A floor scrubber's curved squeegee has a 3 mm rubber front blade that a cleaner must be able to turn or change without tools, and this part presses it evenly against the steel web behind it. The blade's front face is an arc of 652 mm radius over 42.5° each side of centre, running on straight for 20 mm at each end, and the part lies on the hollow side; six headed pins stand through the blade at 12.5, 25 and 37.5° each side, 28 mm above the blade's lower edge, with 5.5 mm shoulders that end 2 mm proud of the rubber under 8.5 mm heads, and an M4 thread for a thumb screw is at the centre. The beam's top plate is 57 above the blade's lower edge, the web ends 20 above it, everything runs in dirty water, and we need 100 a year.

The blade needs pressure along its whole length, so the clamp is one continuous strap. It is laser-cut from 304 stainless, rolled to the arc and powder-coated. The pins leave 2 mm under their heads, which sets the thickness.

To release it without taking the pins out, each pin has a keyhole: a 9.5 mm hole that passes the head, and a 6 mm slot beside it. The strap goes on over the heads and slides 10 mm along its own curve. The thumb screw in a 4.5 mm hole at the centre then stops it from sliding back, so one screw frees the whole blade.

The strap is 38 mm high, from 18 to 56 mm above the blade's lower edge. That leaves 1 mm under the top plate and the blade's lip free to bend. The cut edges are brushed round, because hands and rubber touch them.

CAD program (build123d, mm):

```python
"""Front clamp."""

import math
from build123d import *

UP = (0, 0, 1)
LEFT = (1, 0, 0)
REAR = (0, 1, 0)
CUT = Mode.SUBTRACT
CLEAR = {3: 3.4, 4: 4.5, 5: 5.5, 6: 6.6, 8: 9, 10: 11}  # ISO 273 clearance holes


def polar(radius, angle, x=0, y=0):
    return x + radius * math.cos(math.radians(angle)), y + radius * math.sin(math.radians(angle))


def seat(at, out=UP, across=None):
    """A place whose z points out of a face."""
    out = Vector(out).normalized()
    return Plane(at, x_dir=across or (REAR if abs(out.X) > 0.99 else Vector(LEFT) - out * out.X), z_dir=out).location


BEAM_Z = 57
BLADE_T = 3
CLAMP_T = 2
BLADE_SCREW_Z = 28
STRAIGHT = 20
BLADE_PIN_D, BLADE_PIN_HEAD, KEYHOLE_L = 5.5, 8.5, 10  # DIN 923 M4
FRONT_BOW, REAR_BOW = (-125, 655, 42.5), (-47, 612, 46.5)  # of each web: centre y, inner radius, half angle
BLADE_SCREWS = {FRONT_BOW: [12.5 * k for k in range(-3, 4)], REAR_BOW: [11.5 * k for k in range(-4, 5)]}


def rounded_edges(corners, inset=0.0, closed=True):
    """Lines and tangent arcs through corners (x, y, radius), moved to their left by inset."""
    points, stops = [Vector(*c[:2]) for c in corners], []
    for k, (p, corner) in enumerate(zip(points, corners)):
        come, go = (p - points[k - 1]).normalized(), (points[(k + 1) % len(points)] - p).normalized()
        if not closed:
            come, go = go if k == 0 else come, come if k == len(points) - 1 else go
        turn = math.atan2(come.cross(go).Z, come.dot(go))
        left = Vector(0, 0, 1).cross(come + go).normalized()
        p += left * (inset / math.cos(turn / 2))
        radius = corner[2] - math.copysign(1, turn) * inset if len(corner) > 2 else 0
        if radius > 0:
            reach, rise = radius * abs(math.tan(turn / 2)), math.copysign(radius / math.cos(turn / 2) - radius, turn)
            stops.append((p - come * reach, p + left * rise, p + go * reach))
        else:
            stops.append((p,))
    edges = []
    for k, stop in enumerate(stops):
        if len(stop) == 3:
            edges.append(Edge.make_three_point_arc(*stop))
        if closed or k < len(stops) - 1:
            edges.append(Edge.make_line(stop[-1], stops[(k + 1) % len(stops)][0]))
    return edges


def strip(corners, thickness):
    """The section of a bent sheet: the metal lies to the left of the line through corners."""
    near, far = rounded_edges(corners, 0, False), rounded_edges(corners, thickness, False)
    face = Face(Wire([*near, Edge.make_line(near[-1] @ 1, far[-1] @ 1), *far, Edge.make_line(far[0] @ 0, near[0] @ 0)]))
    return face if face.normal_at().Z > 0 else -face


def level(z):
    return Plane.XY.offset(z)


def way(place, x=0, y=0, z=1):
    return tuple(round(v, 5) for v in (place * Pos(x, y, z)).position - place.position)


def rod(d, z0, z1, place=Location()):
    """A cylinder along the z of a place."""
    return Solid.make_cylinder(d / 2, z1 - z0, Plane(place).offset(z0))


def bow(centre, radius, half):
    """Corners of an arc with straight ends, from its +x end round the rear."""
    x, y = polar(STRAIGHT, -half, *polar(radius, 90 - half, y=centre))
    return [(x, y), (0, centre + radius / math.cos(math.radians(half)), radius), (-x, y)]


def bow_seats(arc, offset, angles=None, z=BLADE_SCREW_Z):
    """Places on a squeegee layer, facing away from the suction channel."""
    out = -1 if arc == FRONT_BOW else 1
    return [seat((*polar(arc[1] + offset, 90 + a, y=arc[0]), z), (*polar(out, 90 + a), 0)) for a in angles or BLADE_SCREWS[arc]]


def layer(arc, offset, thickness, z0, z1, hole):
    with BuildPart() as band:
        extrude(level(z0) * strip(bow(arc[0], arc[1] + offset + thickness, arc[2]), thickness), z1 - z0)
        add([rod(hole, -6, 6, place) for place in bow_seats(arc, offset)], mode=CUT)
    return band.part


def blade_pins(arc):
    return [angle for angle in BLADE_SCREWS[arc] if angle]


arc = FRONT_BOW
offset = -BLADE_T - CLAMP_T
z0 = 18

slide, pins, neck = math.degrees(KEYHOLE_L / arc[1]), blade_pins(arc), BLADE_PIN_D + 0.5
with BuildPart() as strap:
    add(layer(arc, offset, CLAMP_T, z0, BEAM_Z - 1, CLEAR[4]))
    with BuildSketch(*[Plane(place.position, x_dir=UP, z_dir=way(place)) for place in bow_seats(arc, offset, [a + slide / 2 for a in pins])]):
        SlotCenterToCenter(KEYHOLE_L + 1, neck, rotation=90)
    extrude(amount=6, both=True, mode=CUT)
    add([rod(BLADE_PIN_HEAD + 1, -6, 6, place) for place in bow_seats(arc, offset, [a + slide for a in pins])], mode=CUT)

result = strap.part
```
